- Holds the motor and gears of a floor robot's sprung drive wheel.
- Datum: motor axis and front face; z toward the wheel, x to the rear. The other wheel uses the same module turned over, so either y side may be up.
- Motor: 27.7 mm diameter, 37.8 long, terminals behind; 10 mm boss, two M2.5 screws at y ±8.
- Gears: up to 24.8 mm across, about x 0 and x 16.1, from z 2.7 to 20.8. A 3 mm pin carries those at x 16.1.
- A cover closes the greased gear room at z 21, with 2.2 mm screws at (−19.5, 0) and (28, ±13.5).
- The module swings 12° about a line along x at z −26.5, in two 5.15 mm saddles, 3.4 thick, at x ±18.7.
- A spring, 7.6 mm inside, stands at x 8, z 17.8 on the upper face, y 16.2. A stop bears on the same face at z 7 with 32 N.
- Wet outside; 200,000 a year.

The housing sets the gears' centre distance beside a warm motor and takes the stop's load, so I mould it in nylon with 30% glass. An oblong cup with 2 mm walls and floor encloses the gears with at least 0.4 mm of room. The motor screws to its floor from inside.

Behind the floor a sleeve 31 mm long surrounds the can. It leaves nearly 7 mm of motor free for the terminals, and gives the 5 mm trunnions a root beside the swing axis. They reach to x ±21.5, past both saddles.

The module is used either way up, so the outside is symmetrical about y = 0. A 3 mm rib stands 2 mm proud on both faces at x 8, and the upper end centres the spring. One mould therefore serves left and right. The rim is recessed inside for the cover's lip and its sealant.

The part in build123d (millimetres):

```python
"""Drive housing."""

import math
from functools import cache
from build123d import *

THIN = 2
DRAFT = 0.6
LEAD_IN = 0.35
SMALL_PILOT = 1.75
SMALL_BOSS = 5.2
PIN = 3
MODULE = 0.7
PINION = 12
GEAR = 34
STAGE = MODULE * (PINION + GEAR) / 2
MOTOR_D = 27.7
MOTOR_SCREW = 8
MOTOR_FACE_X = 110.5
SWING_X = 84
CASE_HALF, CASE_DEEP, SLEEVE_LONG, TRUNNION_D = 16.2, 21, 31, 5
CASE_EARS = [(-19.5, 0), (28, 13.5), (28, -13.5)]
CLUSTER_Z = (2.7, 7.6, 11.8)
SPRING_SEAT = (8, 17.8)
LIP_WIDE, LIP_DEEP = 1, 1.2  # the covers of the gear cases have a lip, set in sealant


def poly(*corners, on_axis=False):
    """Corners (x, y) or (x, y, radius). on_axis keeps corners at x = 0 there, for a section that is revolved."""
    points = [Vector(c[0], c[1]) for c in corners]
    turn = math.copysign(1, sum(a.cross(b).Z for a, b in zip(points, points[1:] + points[:1])))

    def wire(grow=0):
        runs = []
        for k, corner in enumerate(corners):
            before, after = (points[k] - points[k - 1]).normalized(), (points[(k + 1) % len(points)] - points[k]).normalized()
            out = Vector(before.Y + after.Y, -before.X - after.X) * turn / (1 + before.dot(after))
            at = points[k] + out * grow
            if on_axis and corner[0] == 0:
                at = Vector(0, at.Y)
            if len(corner) == 2:
                runs.append([at])
                continue
            radius = max(corner[2] + grow * turn * math.copysign(1, before.cross(after).Z), 0.2)
            half = math.acos(before.dot(after)) / 2
            reach = radius * math.tan(half)
            runs.append([at - before * reach, at + (after - before).normalized() * radius * (1 / math.cos(half) - 1), at + after * reach])
        edges = []
        for run, following in zip(runs, runs[1:] + runs[:1]):
            if len(run) == 3:
                edges.append(Edge.make_three_point_arc(*run))
            if (following[0] - run[-1]).length > 1e-6:
                edges.append(Edge.make_line(run[-1], following[0]))
        return Wire(edges)

    return wire


def rect(x0, x1, y0, y1, radius=0):
    return poly(*[(x, y, radius) if radius else (x, y) for x, y in ((x0, y0), (x1, y0), (x1, y1), (x0, y1))])


def tile(at, wide, deep, radius=0, angle=0):
    """A rectangle about its middle."""
    return lambda grow=0: rect(-wide / 2, wide / 2, -deep / 2, deep / 2, radius)(grow).moved(Location((*at, 0), angle))


def disc(d, at=(0, 0)):
    return lambda grow=0: Wire.make_circle(d / 2 + grow, Plane((*at, 0)))


def discs(d, places):
    return [disc(d, at) for at in places]


def slot(a, b, d):
    """Round ends about a and b."""
    middle, angle = ((a[0] + b[0]) / 2, (a[1] + b[1]) / 2), math.degrees(math.atan2(b[1] - a[1], b[0] - a[0]))
    return tile(middle, math.dist(a, b) + d, d, d / 2, angle)


ACROSS = Plane.YZ


def prism(outline, start, end, draft=DRAFT, grow=0, on=Plane.XY):
    first = outline(grow).moved(on.offset(start).location)
    if not draft:
        return Solid.extrude(Face(first), on.z_dir * (end - start))
    last = outline(grow - abs(end - start) * math.tan(math.radians(draft))).moved(on.offset(end).location)
    return Solid.make_loft([first, last], ruled=True)


def pad(outlines, start, end, draft=DRAFT, grow=0, on=Plane.XY, mode=Mode.ADD):
    add([prism(o, start, end, draft, grow, on) for o in (outlines if isinstance(outlines, list) else [outlines])], mode=mode)


def pocket(outlines, start, end, draft=DRAFT, grow=0, on=Plane.XY):
    pad(outlines, start, end, draft, grow, on, Mode.SUBTRACT)


def holes(d, places, start, end, on=Plane.XY):
    pocket(discs(d, places), start, end, 0, on=on)


def lead_in(outlines, mouth, way):
    """A chamfer at the mouth of holes that run up (way 1) or down (-1)."""
    pocket(outlines, mouth, mouth + way * (LEAD_IN + 0.1), 45, LEAD_IN)


DRIVE_CASE = rect(-17.5, STAGE + 15, -CASE_HALF, CASE_HALF, 15)
MOTOR_SCREWS = [(0, MOTOR_SCREW), (0, -MOTOR_SCREW)]
TRUNNION_Z = SWING_X - MOTOR_FACE_X
DRIVE_EARS = [slot((x, y), (0.8 * x, 0.8 * y), SMALL_BOSS + 0.2) for x, y in CASE_EARS]


@cache
def make_drive_housing():
    lug_x, lug_z = SPRING_SEAT
    with BuildPart() as part:
        pad(DRIVE_CASE, CASE_DEEP, 0)
        pad(DRIVE_EARS, CASE_DEEP, CASE_DEEP - 7.5)
        pad(tile((lug_x, 0), 3, 2 * CASE_HALF + 4), CASE_DEEP, 2 * lug_z - CASE_DEEP)
        pad(tile((0, 0), 34.4, 31.8, 15), 0, -SLEEVE_LONG)
        pad(disc(TRUNNION_D, (0, TRUNNION_Z)), 15, 21.5, on=ACROSS)
        pad(disc(TRUNNION_D, (0, TRUNNION_Z)), -15, -21.5, on=ACROSS)
        pocket(DRIVE_CASE, CASE_DEEP, THIN, grow=-THIN)
        pocket(DRIVE_CASE, CASE_DEEP, CASE_DEEP - LIP_DEEP, 0, LIP_WIDE - THIN)
        pocket(disc(MOTOR_D + 0.3), 0, -SLEEVE_LONG, -DRAFT)
        lead_in(disc(MOTOR_D + 0.9), -SLEEVE_LONG, 1)
        pad(disc(6, (STAGE, 0)), THIN, CLUSTER_Z[0] - 0.1)
        holes(PIN + 0.05, [(STAGE, 0)], 0.9, CLUSTER_Z[0])
        lead_in(disc(PIN, (STAGE, 0)), CLUSTER_Z[0] - 0.1, -1)
        holes(10.1, [(0, 0)], 0, THIN)
        holes(2.7, MOTOR_SCREWS, 0, THIN)
        holes(SMALL_PILOT, CASE_EARS, CASE_DEEP - 6, CASE_DEEP)
        holes(1.8, [(0, TRUNNION_Z)], 16, 21.5, ACROSS)
        holes(1.8, [(0, TRUNNION_Z)], -16, -21.5, ACROSS)
    return part.part


result = make_drive_housing()
```
